Cold refrigerant vapour, 25 g/s at 24 kg/m³, leaves an evaporator by two tubes and must be gathered into one pipe that goes down through a shelf to the compressor; the circuit is designed for 26 bar. Heights count from the shelf's top: the outlet tubes, 7.94 mm in diameter, come in level at 29.75 and 304.75 mm, rubber sleeves in the shelf and just above it are made for a 16 mm pipe, and the 12.7 mm suction pipe ends at -110 mm, where it is brazed on after the evaporator is in place. A plug with a spigot 12.9 mm in diameter and 8 mm long closes the top, the coil's tube bends come within 11.5 mm of the upright axis, and 2,000 units are built a year.

The rubber sleeves settle the outside at 16 mm, which also clears the tube bends by 3.5 mm. With a 1.5 mm wall the bore is 13 mm, so the suction pipe and the plug both fit straight in and need no adapter. The vapour runs at 1.04 l/s / 133 mm² = 8 m/s.

I use copper, which brazes readily to the copper pipes, sawn to 442.75 mm and drilled in a jig. Two holes of 8.05 mm, on one side only, take the outlet tubes with about 0.05 mm of gap.

The lower end goes down to -120 mm and laps the suction pipe by 10 mm. That last joint is brazed with the rubber already fitted, and the long tail keeps the flame away from it. Copper still carries the heat up, so a wet cloth goes round the tail just below the shelf. At the top the tube runs 18 mm past the upper hole, so the plug ends 6 mm above the outlet tube.

At 26 bar the wall carries 2.6 x 13 / (2 x 1.5) = 11 MPa. Even three times that at the holes' edges is modest for copper.

CAD program (build123d, mm):

```python
"""Suction header.

Its lower end is z = 0, 120 mm below the shelf's top; the outlet tubes come in from +x.
OUTLET_Z, EVAP_Z and TAIL_Z count from the cabinet's underside, 375 mm below the shelf's top.
"""

from math import radians, sin
from build123d import *

SHEET = 1.2  # only the default depth of a cut; not used for this tube
OUTLET_Z = 536
BELL_BORE = 8.05
TUBE_PITCH = 25
ROW_PITCH = TUBE_PITCH * sin(radians(60))
HEADER_D = 16
HEADER_WALL = 1.5
HEADER_END = 18
EVAP_Y, EVAP_ROWS, EVAP_TUBES = 49, 3, 12
EVAP_Z = (OUTLET_Z - EVAP_TUBES * TUBE_PITCH / 2, OUTLET_Z + EVAP_TUBES * TUBE_PITCH / 2)
TAIL_Z = 255


def evap_tube(row, k):
    """y and z of tube k, counted upward, in a row, counted from the front. Rows are staggered by half a pitch."""
    return EVAP_Y + (row - (EVAP_ROWS - 1) / 2) * ROW_PITCH, EVAP_Z[0] + (k + 0.75 - row % 2 / 2) * TUBE_PITCH


EVAP_OUTLETS = [evap_tube(2, k) for k in (0, EVAP_TUBES - 1)]


def pierce(plane, points, d, t=SHEET):
    """Cuts round holes from the plane along its normal, t deep, in the piece that is being built."""
    with BuildSketch(plane) as holes, Locations(*points):
        Circle(d / 2)
    extrude(holes.sketch, amount=t, mode=Mode.SUBTRACT)


def turned(*outline):
    """A round piece about z, from the (radius, z) corners of its section."""
    with BuildPart() as part:
        with BuildSketch(Plane.XZ):
            Polygon(*outline, align=None)
        revolve(axis=Axis.Z)
    return part.part


def sleeve(outside, bore, length, z=0):
    return turned((bore / 2, z), (outside / 2, z), (outside / 2, z + length), (bore / 2, z + length))


stubs = [z - TAIL_Z for _, z in EVAP_OUTLETS]

with BuildPart() as part:
    add(sleeve(HEADER_D, HEADER_D - 2 * HEADER_WALL, max(stubs) + HEADER_END))
    pierce(Plane.YZ, [(0, z) for z in stubs], BELL_BORE, HEADER_D)

result = part.part
```
